An electronics housing stands on a metal block and must keep dust and water jets out to IP65. A seal is needed for the joint between them.

- Trench in the block's top: 101 x 58 mm outside with 2.5 mm corner radii, 94.2 x 51.2 mm inside with 1 mm radii, 2.3 mm deep.
- Housing: a tongue round its rim, 100.7 x 57.7 mm outside and 98 x 55 mm inside, reaches 1 mm into the trench. The rim then meets the block, metal on metal.
- Four M4 screws on 85 x 43 mm, inside the ring of the trench, pull the housing down.
- The seal is laid in loose before the housing goes on, and must stay in place by itself.
- No gas pressure acts on it. Surroundings are −10 to 70 °C.
- The housing is taken off for service.
- Volume: 3,000 a year.

With the housing seated, 2.3 − 1 = 1.3 mm remains under the tongue. A gasket 2 mm thick is squeezed there by 35 %. Because the rim stops on metal, the squeeze does not depend on how hard the screws are tightened.

The material is closed-cell EPDM foam. Closed cells do not soak up water. Foam also yields to a small force, so four screws can close the rim onto the block.

It is die-cut from sheet as one closed frame, so there is no joint to leak. The outside is 100.9 x 57.9 mm and the opening 94.3 x 51.3 mm. That leaves 0.05 mm a side in the trench, which keeps the gasket under the tongue without glue.

The web is 3.3 mm wide, although the tongue presses on only 1.35 mm of it. A strip as narrow as the tongue would be hard to cut with a steel-rule die and would twist when laid in.

The model, in FreeCAD:

```python
"""Housing gasket."""

import FreeCAD as App
import Part
from FreeCAD import Vector

WIDTH = 60
SENSOR_L = 103
TRENCH = (SENSOR_L - 2, WIDTH - 2)
ISLAND = (SENSOR_L - 8.8, WIDTH - 8.8)
TRENCH_R = 2.5
GASKET, GASKET_HOLE, GASKET_T = [v - 0.1 for v in TRENCH], [v + 0.1 for v in ISLAND], 2
CORNER_R = 1


def rounded_box(size, radius):
    length, width = size
    box = Part.makeBox(length, width, GASKET_T, Vector(-length / 2, -width / 2, 0))
    upright = [e for e in box.Edges if e.BoundBox.ZLength > GASKET_T / 2]
    return box.makeFillet(radius, upright)


def frame(outside, inside):
    return rounded_box(outside, TRENCH_R).cut(rounded_box(inside, CORNER_R))


gasket = frame(GASKET, GASKET_HOLE)

result = gasket
Part.show(result)
```
